This is the main length of a ceiling track for a 22 kg inspection robot; 100 are needed a year. Sizes are from its underside, middle plane and free end. Wheels 14.5 mm wide run 21.5 to 36 mm out, on a floor 6 mm up, with up to 540 N each; guide rollers stand 76.6 mm apart; rollers 25 to 37 mm out press up with up to 295 N at a height of 58 mm. A conductor bar, 44 mm high with a 2 mm foot, slides in along the middle, centred 34 mm up and anchored 89 mm from the free end. Hangers grip from above with M8 slot nuts around 170 and 1,650 mm. The next length butts on at 2,297 mm, joined below by M5 screws 20 mm from the joint and 20 mm out, and on top, where the overhang pulls it open, by a strap on M8 slot nuts 18 and 48 mm from the joint. End stops take M6 screws 20 mm in and 19.5 mm out. The robot's weight makes 183 N m at the second hanger.

Every neighbour wants a straight track along the full length, so one extruded section in 6063 does it all, and only sawing and a few holes remain. The section is an I, 76 mm wide and 70 mm high. Its 6 mm lower flange is the wheels' floor. The top flange's edges turn down and inward into lips, whose undersides at 58 mm give the upward rollers a 13 mm track. A slot with an 8.2 mm mouth takes the nuts of the hangers and the strap anywhere along the top. Small hooks on the web leave a 2.2 mm groove for the bar's foot.

The web is a hollow box with 3 mm walls, as a closed box resists twist far better than a single plate. The two flanges alone give about 800,000 mm⁴, so 183 N m makes only 9 MPa. Two M5 threads, two 6.6 mm holes and one M3 thread for the bar finish it, and clear anodising keeps the tracks clean.

The model, in CadQuery:

```python
"""Long rail."""

import cadquery as cq

CLEAR = {3: 3.4, 4: 4.5, 5: 5.5, 6: 6.6, 8: 9}  # ISO 273 medium
RAIL_W, RAIL_H, RAIL_FOOT, RAIL_TOP, RAIL_WEB, RAIL_WALL = 76, 70, 6, 4.5, 20, 3
LIP_W, LIP_H, LIP_FOOT = 4, 12, 13  # the lips turn inward, as a track for the rollers that press from below
LIP_Z = RAIL_H - LIP_H
T_SLOT, T_ROOM, T_DEEP = 8.2, 14, 12.5  # groove for slot 8 nuts
RAIL_X0, SPLICE_X = -1100, 1197
SPLICE_HOLES = 40
STOP_L, STOP_HOLE_X, STOP_HOLE_Y = 78, 20, 19.5
POLE_Z = 34
BAR_H = 44
HOOK = 4  # ribs on the web that hold the conductor bar
BAR_GAP = 5
BAR_ANCHOR_X = RAIL_X0 + STOP_L + BAR_GAP + 6


def rail_section():
    """Corners (y, z) of the rail's outline."""
    half, web, room = RAIL_W / 2, RAIL_WEB / 2, T_ROOM / 2
    under, edge = RAIL_H - RAIL_TOP, BAR_H / 2
    hook = [(web, edge + 2.2), (web + HOOK, edge + 2.2), (web + HOOK, edge - 2), (web + 2.2, edge - 2), (web + 2.2, edge), (web, edge)]
    corners = [
        (half, 0), (half, RAIL_FOOT), (web, RAIL_FOOT),
        *[(y, POLE_Z - z) for y, z in hook],
        *[(y, POLE_Z + z) for y, z in hook[::-1]],
        (web, under), (half - LIP_W, under), (half - LIP_W, LIP_Z + LIP_W),
        (half - LIP_FOOT, LIP_Z + LIP_W), (half - LIP_FOOT, LIP_Z), (half, LIP_Z), (half, RAIL_H),
        (T_SLOT / 2, RAIL_H), (T_SLOT / 2, under), (room, under), (room, RAIL_H - T_DEEP),
    ]
    return corners + [(-y, z) for y, z in corners[::-1]]


def rail(length):
    """From the splice at x = 0 to an end of the run."""
    rounded = (RAIL_W / 2, RAIL_W / 2 - LIP_FOOT)  # outer edges and lip tips
    body = (
        cq.Workplane("YZ")
        .polyline(rail_section())
        .close()
        .extrude(length)
        .edges("|X")
        .filter(lambda e: any(abs(abs(e.Center().y) - y) < 0.01 for y in rounded))
        .fillet(0.5)
    )

    # hollow web
    hollow_top = RAIL_H - T_DEEP - RAIL_WALL
    hollow = (
        cq.Workplane("YZ")
        .center(0, (RAIL_FOOT + hollow_top) / 2)
        .rect(RAIL_WEB - 2 * RAIL_WALL, hollow_top - RAIL_FOOT)
        .extrude(length)
        .edges("|X")
        .fillet(2)
    )

    splice_holes = (
        cq.Workplane("XY")
        .pushPoints([(SPLICE_HOLES / 2, y) for y in (-SPLICE_HOLES / 2, SPLICE_HOLES / 2)])
        .circle(5 / 2)
        .extrude(RAIL_FOOT)
    )
    stop_holes = (
        cq.Workplane("XY", origin=(0, 0, RAIL_H))
        .pushPoints([(length - STOP_HOLE_X, y) for y in (-STOP_HOLE_Y, STOP_HOLE_Y)])
        .circle(CLEAR[6] / 2)
        .extrude(-RAIL_TOP)
    )
    return body.cut(hollow).cut(splice_holes).cut(stop_holes)


# anchors the conductor bar
anchor_hole = (
    cq.Workplane("XZ", origin=(SPLICE_X - BAR_ANCHOR_X, RAIL_WEB / 2, POLE_Z))
    .circle(3 / 2)
    .extrude(RAIL_WALL)
)

result = rail(SPLICE_X - RAIL_X0).cut(anchor_hole)
```
